- The crank turns a robot's upper arm through a pull rod. Datum: shoulder axis, x along the crank, z along the axis; the rod lies in z = 0.
- Gearbox output at z = 135: 160 mm pilot, eighteen M12 on a 188 mm circle, 10 mm dowel at x = 94. Peak torque 9,300 N m.
- Rod pivot at x = 400: eye 48 mm wide, 92 across; 38 mm pin and sleeve, the sleeve's 66 mm flange seated at z = −50 with two M6 on a 52 mm circle. The rod stands 25° to 155° from the crank and pulls up to 55 kN.
- The lower arm's foot, 146 mm in radius, turns on the same axis and fills the space up to z = 88. A 200 × 250 × 24 bearing in it, z = 64 to 88, must be carried; a ring with twelve M8 on a 136 mm circle retains it.
- End buffers press with 50 kN on the upper edge at (197, 58, 120) and (334, 44, 0), and on the lower at (212, −45, 83). The one at z = 0 is 120 mm long in z, and spans the fork's opening.
- The turret's wall stands at z = 140. At the crank's zero an 8 mm gauge pin passes a hole in it at (135, −88), and must enter the crank.
- 300 a year.

The torque enters at z = 135 but the rod pulls at z = 0, so this crank is twisted and bent sideways as well as in its own plane. Ductile iron takes that, and sand casting gives the cranked shape in one piece. Without draft along z the rib's walls, 53 mm deep below the web, and the arm's edges, nearly 160 mm, would tear the mould. So both have the web's 1.5°, taken off the iron, and so has the arm's end, 47 mm deep under the rib. The parting lies at z = 118 round the disc, and falls along the arm to z = 0 at the fork. A buffer meets these edges near the parting first and at their far end up to 3 mm later, so it must be soft.

A disc of 140 mm radius and 43 mm thickness passes the lower arm's foot with 3 mm of air. Its web flares into the disc. A rib, 96 mm deep with the web, wraps the foot 6 to 7 mm outside it and carries the bending toward the rod's plane. I estimate 155 MPa in the neck at peak pull, 5 of them from the draft, to be tested; pockets in rib and arm take out iron between.

The fork is 54 mm open for the 48 mm eye. The sleeve's flange is sunk 15 mm into its right cheek.

The 200 mm spigot ends 0.2 mm short of the bearing's far face, so the retaining ring clamps the race and not the hub. Four M8 threads in the disc hold the casting for machining, and later jack it off.

The model, in CadQuery:

```python
"""Crank."""

import math
import cadquery as cq

SIDES = (1, -1)
CRANK = 400
DRAFT, LEAD_IN, PAD = 1.5, 0.8, 3
BEARING_FIT = 0.01
PITCH = {3: 0.5, 4: 0.7, 5: 0.8, 6: 1, 8: 1.25, 10: 1.5, 12: 1.75, 16: 2, 20: 2.5}
DOWEL = 10
DOWEL_TIGHT = -0.02
GAUGE_PIN = 8  # each axis is at its zero when this pin passes a pair of reamed holes
ARM_SCREWS = (188, 18)  # a circle of screws: its diameter and their count
ARM_PILOT = 160
PILOT = 6
ARM_DOWEL_X = ARM_SCREWS[0] / 2
BEARING_BORE, BEARING_WIDTH = 200, 24
OUTPUT = 135
ZERO_3 = (135, -88)
FOOT_R = 146
FOOT_FACE = 88
CRANK_ROWS = [(230, 6, 132, 42, 118), (264, -38, 120, 43, 100), (305, -57, 90, 43, 45), (350, -59, 66, 45, 0), (CRANK, -59, 59, 45, 0)]  # x, far face, near face, half height, parting
CRANK_END = [(190, -60, 10), (224, -60, 10), (224, 60, 10), (190, 60, 10)]  # cuts the arm's end under the rib to a drafted wall
CRANK_R, CRANK_BACK, CRANK_FRONT, CRANK_HOLLOW, CRANK_PARTING = 140, FOOT_FACE + PAD, 134, 110, 118
CRANK_TOP, CRANK_BELLY = 58, -45  # the edges that meet the end buffers at x = 197 and x = 212
CRANK_FLARE = [(112, -120, 13), (190, CRANK_BELLY - 14, -14), (240, CRANK_BELLY + 12, 12)]
CRANK_WEB = [(0, 0, CRANK_R), *CRANK_FLARE, (244, CRANK_TOP - 8, 8), (137, CRANK_TOP + 14, -14)]
CRANK_RIB, CRANK_RIB_Z = [*CRANK_FLARE, (232, 30, 12), (164, -9, 13), (0, 0, -FOOT_R - 4)], 38
CRANK_ROOM, RIB_ROOM = [(254, 82, 18), (262, 50, 20)], [(196, -10, 12), (216, -4, 16)]  # pockets in the arm's underside and in the rib
RETAINER_SCREWS = (136, 12)
RETAINER_GAP = 0.2
FORK_R, FORK_HALF, FORK_GAP, PIN_SEAT, PIN_BODY, PIN_HEAD = 51, 65, 27, 50, 38, 66
SLEEVE_SCREWS = (52, 2)
CRANK_SLOT = [(362, -90, 15), (480, -90, 15), (480, 90, 15), (165, 90, 15), (165, 60, 15), (314, -41, -30)]


def around(screws, z=0, x=0, y=0):
    """The places of a circle of screws, the first half a pitch off the x axis."""
    d, count = screws
    angles = [(k + 0.5) * math.tau / count for k in range(count)]
    return [(x + d / 2 * math.cos(a), y + d / 2 * math.sin(a), z) for a in angles]


def tapped(at, along, size, thread):
    """A hole's place, its way (1 up, -1 down), drill, depth, thread diameter and thread depth."""
    pitch = PITCH[size]
    return at, along, round(size - pitch, 1), thread + 3 * pitch, size, thread


def reamed(at, along, d, depth):
    return at, along, d, depth, 0, 0


def fork_seats(x, y, half):
    """The sleeve's flange is sunk in the right cheek; the pin slides in the left."""
    flange = {1: [], -1: [(PIN_HEAD + 1, half - PIN_SEAT)]}
    return [((x, y, s * half), s, FORK_R - 13, [*flange[s], (PIN_BODY, half - FORK_GAP + 1)]) for s in SIDES]


def fork_holes(x, y):
    return [tapped(p, 1, 6, 14) for p in around(SLEEVE_SCREWS, -PIN_SEAT, x, y)]


CRANK_RACE = FOOT_FACE - BEARING_WIDTH
CRANK_HUB_END = CRANK_RACE + RETAINER_GAP
CRANK_SPIGOT, CRANK_SHOULDER = BEARING_BORE + BEARING_FIT, 212
CRANK_SEATS = [((0, 0, OUTPUT), 1, 112, [(ARM_PILOT, PILOT + 4)]), *fork_seats(CRANK, 0, FORK_HALF)]  # place, way out, a faced pad's radius, its bores (d, depth)
CRANK_JACKS = [tapped(p, -1, 8, CRANK_FRONT - CRANK_BACK + 3) for p in around((256, 4), CRANK_FRONT)]  # they hold it on the mill, then take jacking screws
CRANK_HOLES = [
    *CRANK_JACKS, *(tapped(p, -1, 12, 26) for p in around(ARM_SCREWS, OUTPUT)), reamed((ARM_DOWEL_X, 0, OUTPUT), -1, DOWEL + DOWEL_TIGHT, DOWEL + 2),
    *(tapped(p, 1, 8, 18) for p in around(RETAINER_SCREWS, CRANK_HUB_END)), *fork_holes(CRANK, 0), reamed((*ZERO_3, CRANK_FRONT), -1, GAUGE_PIN, 16)]


def outline(circles, inset=0.0, z=0.0, plane="XY"):
    """The closed line of arcs and tangents round a row of circles."""
    path = cq.Workplane(plane).workplane(offset=z)
    circles = [(cq.Vector(x, y, 0), r - inset) for x, y, r in circles]
    if len(circles) == 1:
        centre, r = circles[0]
        return path.moveTo(centre.x, centre.y).circle(r).val()
    pairs = list(zip(circles, circles[1:] + circles[:1]))
    ways = [math.atan2((b - a).y, (b - a).x) + math.asin((r - s) / (b - a).Length) for (a, r), (b, s) in pairs]
    for k, ((a, r), (b, s)) in enumerate(pairs):
        sweep = (ways[k] - ways[k - 1]) % math.copysign(math.tau, r)
        first, middle, last = [cq.Vector(math.sin(t), -math.cos(t), 0) for t in (ways[k - 1], ways[k - 1] + sweep / 2, ways[k])]
        if k == 0:
            start = a + first * r
            path = path.moveTo(start.x, start.y)
        mid, tangent, end = a + middle * r, a + last * r, b + last * s
        path = path.threePointArc((mid.x, mid.y), (tangent.x, tangent.y)).lineTo(end.x, end.y)
    return path.wire().val()


def slab(circles, z0, z1, edge=0, parting=0):
    """An outline from z0 to z1, drafted away from the parting, with rounded edges."""
    z0, z1 = sorted((z0, z1))
    widest = min(max(parting, z0), z1)
    sections = [outline(circles, abs(z - widest) * math.tan(math.radians(DRAFT)), z) for z in sorted({z0, widest, z1})]
    body = cq.Workplane(obj=cq.Solid.makeLoft(sections, True))
    return body.edges("<Z or >Z").fillet(edge) if edge else body


def spun(points, at, along):
    """A profile of (radius, height) turned about an upright axis."""
    return cq.Workplane("XZ", origin=at).polyline([(r, along * z) for r, z in points]).close().revolve(360, (0, 0, 0), (0, 1, 0))


def row_at(rows, x):
    """A row between the given ones, on curves that never overshoot them."""
    rates = [[(v - u) / (b[0] - a[0]) for u, v in zip(a, b)] for a, b in zip(rows, rows[1:])]
    slopes = [rates[0], *([2 * p * q / (p + q) if p * q > 0 else 0 for p, q in zip(a, b)] for a, b in zip(rates, rates[1:])), rates[-1]]
    k = max(i for i in range(len(rates)) if rows[i][0] <= x)
    h = rows[k + 1][0] - rows[k][0]
    t = (x - rows[k][0]) / h
    return [(1 + 2 * t) * (1 - t) ** 2 * a + t * (1 - t) ** 2 * h * p + t * t * (3 - 2 * t) * b + t * t * (t - 1) * h * q for a, b, p, q in zip(rows[k], rows[k + 1], slopes[k], slopes[k + 1])]


def limb(rows, crest, corner, step=50):
    """An arm lofted through rounded sections whose faces rise to a crest in the middle, and whose edges are drafted away from the parting, the last figure of a row."""
    start, end = rows[0][0], rows[-1][0]
    count, sections = round((end - start) / step), []
    for k in range(count + 1):
        x, y0, y1, half, parting = row_at(rows, start + (end - start) * k / count)
        low, high, z = y0 + corner, y1 - corner, half - corner
        lean = z * math.tan(math.radians(crest))
        bottom, top = (z - abs(y - parting) * math.tan(math.radians(DRAFT)) for y in (low, high))
        corners = [(low + lean, -bottom), (parting, -z), (high - lean, -top), (high, 0), (high - lean, top), (parting, z), (low + lean, bottom), (low, 0)]
        sections.append(outline([(*c, corner) for c in corners], z=x, plane="YZ"))
    return cq.Workplane(obj=cq.Solid.makeLoft(sections))


def drill(part, holes):
    """Drilled holes end in the drill's point; threads stand at their major diameter."""
    tools = []
    for at, along, d, depth, tap, thread in holes:
        mouth = [(0, 0), (tap / 2, 0), (tap / 2, thread), (d / 2, thread)] if tap else [(0, 0), (d / 2, 0)]
        tools.append((d, spun([*mouth, (d / 2, depth), (0, depth + 0.3 * d)], at, along).val()))
    for size in dict.fromkeys(d for d, tool in tools):
        part = part.cut(cq.Workplane().newObject([tool for d, tool in tools if d == size]))
    return part


def pads(part, seats, height=12):
    """The raised faces that are machined."""
    for (x, y, z), out, pad, steps in seats:
        root = z - out * height
        part = part.union(slab([(x, y, pad)], root, z, parting=root))
    return part


def bore(part, seats):
    """Stepped bores with a lead-in."""
    for at, out, pad, steps in seats:
        points, top = [(0, 0), (steps[0][0] / 2 + LEAD_IN, 0)], LEAD_IN
        for d, depth in steps:
            points, top = [*points, (d / 2, -top), (d / 2, -depth)], depth
        part = part.cut(spun([*points, (0, -top)], at, out))
    return part


def cored(d, face, z0, z1, parting):
    """The round core that leaves a seat's hole in the casting."""
    return slab([(0, 0, d / 2 + abs(face - parting) * math.tan(math.radians(DRAFT)))], z0, z1, parting=parting)


def crank_skin():
    skin = (
        limb(CRANK_ROWS, 2, 8, step=20)
        .rotate((0, 0, 0), (1, 0, 0), 90)
        .cut(slab(CRANK_END, -10, 105, parting=-10))
        .union(slab(CRANK_WEB, CRANK_BACK, CRANK_FRONT, 3, parting=CRANK_PARTING))
        .union(slab([(x, y, r - 1) for x, y, r in CRANK_RIB], CRANK_RIB_Z, CRANK_PARTING, 5, parting=CRANK_PARTING))
        .union(slab([(CRANK, 0, FORK_R)], -FORK_HALF + PAD, FORK_HALF - PAD, 6))
        .union(cq.Workplane("XY", origin=(0, 0, CRANK_HUB_END)).circle(CRANK_SPIGOT / 2).extrude(CRANK_BACK + 5 - CRANK_HUB_END))
        .union(cq.Workplane("XY", origin=(0, 0, FOOT_FACE)).circle(CRANK_SHOULDER / 2).extrude(CRANK_BACK + 5 - FOOT_FACE))
    )
    return pads(skin, CRANK_SEATS)


def crank_hollows():
    """The fork's slot, the two pockets and the hub's hole."""
    return [
        slab(CRANK_SLOT, -FORK_GAP, FORK_GAP, 5),
        slab(CRANK_ROOM, -5, 60, 12, parting=60).rotate((0, 0, 0), (1, 0, 0), 90),
        slab(RIB_ROOM, CRANK_RIB_Z - 2, CRANK_BACK - 3, 8),
        cored(CRANK_HOLLOW, OUTPUT, CRANK_HUB_END - 30, OUTPUT + 30, CRANK_PARTING),
    ]


crank = crank_skin()
for hollow in crank_hollows():
    crank = crank.cut(hollow)
crank = bore(crank, CRANK_SEATS)
crank = drill(crank, CRANK_HOLES)

result = crank
```
